- Carries the turning output of a robot arm's shoulder gear to the next link, and gives the joint's seal a surface to run on.
- Datum: the gear's output face; plus is toward the link.
- Gear output: 70 mm outside, twelve M3 threads on a 62 mm circle. The gear's body is 90 mm across.
- Seal: an O-ring for a 95 mm shaft, held in a fixed ring of 95.6 mm bore, between -1.9 and -0.1 mm.
- Link: its mouth begins at +1 mm and has a bore of 85 mm with a shoulder at +14 mm. At +8.5 mm it has six radial countersunk M3 holes and, between two of them, a radial hole for a 4 mm dowel.
- A cable tube, 10 mm outside and 8 mm inside, runs back through the gear from +4 mm.
- Torque: 80 N m peak. Speed: 90° per second.
- 200 a year.

Seal and link want different diameters. The fixed ring must let the 90 mm gear pass for service, so its seal runs at 95 mm, while the link takes 85 mm. The flange therefore steps: a land of 94.95 mm for the O-ring, then a rim of 84.95 mm that slides into the link.

All its diameters share one axis, so it is turned from 6061 bar. A recess 2 mm deep fits over the gear's 70 mm output and centres it.

The web is 5 mm thick and takes twelve M3 screws. At about 2 kN each and a friction of 0.15 they hold some 110 N m.

The rim's wall is also 5 mm, enough for the radial threads and the dowel. If the dowel carried all 80 N m alone, it would press its hole with about 100 MPa, well below the metal's yield.

A 1 mm lip in the bore stops the cable tube at the right depth while it is bonded.

The part in CadQuery (millimetres):

```python
"""Shoulder flange. The gear's output face, the brief's datum, lies at z = 24; +z points toward the link."""

import cadquery as cq

OUTPUT_Z = 24
FLANGE_FACE = 29
FLANGE_TOP = 38
MOUTH_Z = 25
RADIAL_Z = 32.5
RIM_Z = 22
DOWEL_D = 4
DOWEL_ANGLE = 30
TUBE_D = 10
TUBE_WALL = 1
RIM = 85
PLAY = 0.05
OUTPUT = 70
OUT_PCD = 62
LAND = 95
TIGHT = 0.02
CLEAR = {3: 3.4}


def rim_hole(d, angle):
    """In the spigot that a link slips over."""
    return (
        cq.Workplane("YZ", origin=(r - 6, 0, RADIAL_Z))
        .circle(d / 2)
        .extrude(7)
        .rotate((0, 0, 0), (0, 0, 1), angle)
    )


r, land, pilot, tube, lip = (RIM - PLAY) / 2, (LAND - PLAY) / 2, OUTPUT / 2 + 0.015, TUBE_D / 2 + 0.015, TUBE_D / 2 - TUBE_WALL
step = MOUTH_Z - 0.5

flange = (
    cq.Workplane("XZ")
    .polyline([
        (tube, OUTPUT_Z + 0.3), (tube + 0.3, OUTPUT_Z),
        (pilot, OUTPUT_Z),
        (pilot, RIM_Z + 0.4), (pilot + 0.4, RIM_Z),
        (land - 0.5, RIM_Z), (land, RIM_Z + 0.5),
        (land, step - 0.2), (land - 0.2, step),
        (r, step),
        (r, FLANGE_TOP - 0.6), (r - 0.6, FLANGE_TOP),
        (r - 5 + 0.3, FLANGE_TOP), (r - 5, FLANGE_TOP - 0.3),
        (r - 5, FLANGE_FACE),
        (lip + 0.4, FLANGE_FACE), (lip, FLANGE_FACE - 0.4),
        (lip, FLANGE_FACE - 1),
        (tube, FLANGE_FACE - 1),
    ])
    .close()
    .revolve(360, (0, 0, 0), (0, 1, 0))
)

bolts = (
    cq.Workplane("XY", origin=(0, 0, OUTPUT_Z - 0.5))
    .polarArray(OUT_PCD / 2, 15, 360, 12)
    .circle(CLEAR[3] / 2)
    .extrude(FLANGE_FACE - OUTPUT_Z + 1)
)
flange = flange.cut(bolts)

for angle in range(0, 360, 60):
    flange = flange.cut(rim_hole(3, angle))

# One dowel between the radial screws clocks each link and takes its torque; it is driven inward to part them.
flange = flange.cut(rim_hole(DOWEL_D - TIGHT, DOWEL_ANGLE))

result = flange
```
